In a finger exoskeleton a push rod moves a second joint through a bell crank, which is the part wanted here.

1. It turns on a fixed sleeve, 2.96 mm across, between two cheeks 8.5 mm apart. This axis is the datum.
2. The rod's eye, 5 mm wide and 5 mm across, turns on a 2.96 mm sleeve 20.5 mm from the datum.
3. A link 4 mm wide turns on a 2.96 mm pin 15.2 mm from the datum, 155 degrees round from the rod's arm. One end of the pin, 3.02 mm across for 1.8 mm, is pressed flush into one cheek of the crank.
4. With the finger's joint rigid, the rod pushes with up to 40 N and the link bears 50 N, in both directions.
5. On short fingers the crank's link arm swings in between another pair of cheeks, also 8.5 mm apart, and must not catch on their edges.
6. Make 600 a year.

Both neighbours should be held on two sides, so that neither twists the crank. That makes it a double fork, 8.3 mm wide in a gap of 8.5 mm.

The rod's fork is 5.2 mm wide and leaves cheeks of 1.55 mm; the link's is 4.2 mm and leaves 2.05 mm. A solid web, from 5 mm behind the axis to 2.4 mm in front, joins them round the main bore. At its root the rod's arm bends under 40 x 18.1 = 724 N mm. Two cheeks about 4.9 mm high then see some 60 MPa, well within what 7075 bears for many cycles.

It is milled from bar: the open-ended forks first, then both sides. All three bores are 3 mm, so one reamer does them.

A 0.5 mm chamfer runs round both outer faces. It leads the crank's link arm in between the second pair of cheeks, where only 0.1 mm is free on each side.

The model, in CadQuery:

```python
"""Lever."""

import math
import cadquery as cq

FOLLOWER_W = 8.3
FORK = 4.2
BORE = 3
EYE_D = 5
LEVER_OUT = 20.5
LEVER_R, LEVER_WEB, EYE_FORK = 2.5, (-5, 2.4), EYE_D + 0.2
LEVER_CHAMFER = 0.5  # leads the crank's link arm in between the second pair of cheeks as a short finger opens
LEVER_IN = 15.2
LEVER_BEND = 155
LINK_R = 2.4


def polar(r, angle, about=(0, 0)):
    return (about[0] + r * math.cos(math.radians(angle)), about[1] + r * math.sin(math.radians(angle)))


def bearing(a, b):
    return math.degrees(math.atan2(b[1] - a[1], b[0] - a[0]))


def runs(circles):
    """The straight runs (start, end, heading) of a belt round circles (x, y, r); it turns left on a positive r."""
    out = []
    for a, b in zip(circles, [*circles[1:], circles[0]]):
        way = bearing(a, b) - math.degrees(math.asin((b[2] - a[2]) / math.dist(a[:2], b[:2])))
        out.append((polar(a[2], way - 90, a), polar(b[2], way - 90, b), way))
    return out


def wrap(r, way_in, way_out):
    """The angle through which a belt lies on a circle."""
    return (way_out - way_in) % 360 if r > 0 else -((way_in - way_out) % 360)


def belt(*circles):
    """The closed outline of a belt that runs anticlockwise round circles."""
    lines = runs(circles)
    outline = cq.Workplane("XY").moveTo(*lines[-1][1])
    for k, (start, end, way) in enumerate(lines):
        r, way_in = circles[k][2], lines[k - 1][2]
        middle = polar(r, way_in + wrap(r, way_in, way) / 2 - 90, circles[k])
        outline = outline.threePointArc(middle, start).lineTo(*end)
    return outline.close()


def make_lever():
    inner = polar(LEVER_IN, LEVER_BEND)
    lever = (
        belt((LEVER_OUT, 0, LEVER_R), (*polar(LEVER_R + 10.2, LEVER_BEND / 2), -10), (*inner, LINK_R), (0, 0, LEVER_R))
        .extrude(FOLLOWER_W / 2, both=True)
        .faces("|Z")
        .edges()
        .chamfer(LEVER_CHAMFER)
    )
    bores = (
        cq.Workplane("XY")
        .pushPoints([(LEVER_OUT, 0), inner, (0, 0)])
        .circle(BORE / 2)
        .extrude(FOLLOWER_W, both=True)
    )
    lever = lever.cut(bores)
    for middle, width in ((LEVER_WEB[0] - 13, FORK), (LEVER_WEB[1] + 13, EYE_FORK)):
        lever = lever.cut(cq.Workplane("XY").box(26, 20, width).translate((middle, 0, 0)))
    return lever


result = make_lever()
```
